A bedding robot's tub hangs from two trolleys. At each end one cross member takes the tub's weight to a hanger pin. Sizes count from the pin's axis and the member's top face.

- The side walls are 857 apart inside. Their 45 wide rims rest on the top face, with M8 bolts 403 each side of the axis. The bolts' 8.4 square necks reach 0.5 below the rim.
- The pin's shoulder sits on top and its M20 stud passes through. Below, an 8 mm spreader plate, 46 × 140, takes the nut, which is tightened to 200 N m from underneath.
- A 3 mm bulkhead runs along one side, 30 from the axis, and is joined to the member. Its ends are folded 40 back along the walls, past the member's ends, with an inside radius of 4.
- Two 8 mm safety rope legs pass through 110 each side. A 16 mm post stands 90 to one side.
- Load: 7.5 kN at the pin.
- Damp air with ammonia.
- 120 a year.

The load hangs at the middle and the walls rest near the ends, so this is a beam that must stay open below for a spanner. A channel with its back up does both: the back is a flat seat for shoulder and rims, and the legs give depth.

It is sawn from stainless 304 channel, 60 wide, 70 deep and 6 thick. Stock channel has shorter legs and a rounded root, so this is laser-welded to order, with inside corners of no more than 1 radius. The 48 between the legs then takes the 46 wide spreader plate flat against the back. With the bolts as supports, the moment is 7.5 kN × 806 / 4 = 1.5 kN m. At the pin's hole, the weakest section, that gives about 126 MPa, against a yield of some 210.

At 842 long it fits between the walls, under their rims, with 7.5 to spare at each end. The bulkhead's folded ends leave 4.5 of that, and their bends begin only 0.5 beyond the member, so it must not be sawn longer. All holes go through the back, drilled in a jig: 22 for the stud, 9 for the ropes and 16.2 for the post. The rim bolts get 12.5, because a square neck of 8.4 measures 11.9 across its corners.

The part in FreeCAD (millimetres):

```python
"""Hanger channel. It is fitted back up, with its legs hanging down.

Here it is drawn the other way up: its top face lies at z = 0, and its legs point along +z.
"""

import math

import FreeCAD as App
import Part
from FreeCAD import Vector

CLEAR = {3: 3.4, 4: 4.5, 5: 5.5, 6: 6.6, 8: 9, 10: 11, 12: 13, 16: 17}  # bolt holes
CHANNEL, CHANNEL_DEPTH, CHANNEL_WALL, CHANNEL_HALF, RIM_BOLT_X = 60, 70, 6, 421, 403
ROPE_X = 110
ROPE_D = 8
CHEEK_X = 82
CHEEK_T = 10
STIRRUP_HALF = CHEEK_X - CHEEK_T - 2
PIN_THREAD_D = 20
SWIVEL = 30
SWIVEL_STOP_D = 16

SWIVEL_STOP_X = -(STIRRUP_HALF + SWIVEL_STOP_D / 2) / math.cos(math.radians(SWIVEL))
CHANNEL_HOLES = {PIN_THREAD_D + 2: [0], 12.5: [-RIM_BOLT_X, RIM_BOLT_X], CLEAR[ROPE_D]: [-ROPE_X, ROPE_X], SWIVEL_STOP_D + 0.2: [SWIVEL_STOP_X]}  # 12.5 clears a square neck


def holes(places, d, reach=12):
    return [Part.makeCylinder(d / 2, 2 * reach, place - Vector(0, 0, reach)) for place in places]


channel = Part.makeBox(2 * CHANNEL_HALF, CHANNEL, CHANNEL_DEPTH, Vector(-CHANNEL_HALF, -CHANNEL / 2, 0))
inner = CHANNEL - 2 * CHANNEL_WALL
channel = channel.cut(Part.makeBox(2 * CHANNEL_HALF, inner, CHANNEL_DEPTH - CHANNEL_WALL, Vector(-CHANNEL_HALF, -inner / 2, CHANNEL_WALL)))
for d, places in CHANNEL_HOLES.items():
    channel = channel.cut(holes([Vector(x, 0, 0) for x in places], d))

result = channel.removeSplitter()
Part.show(result)
```
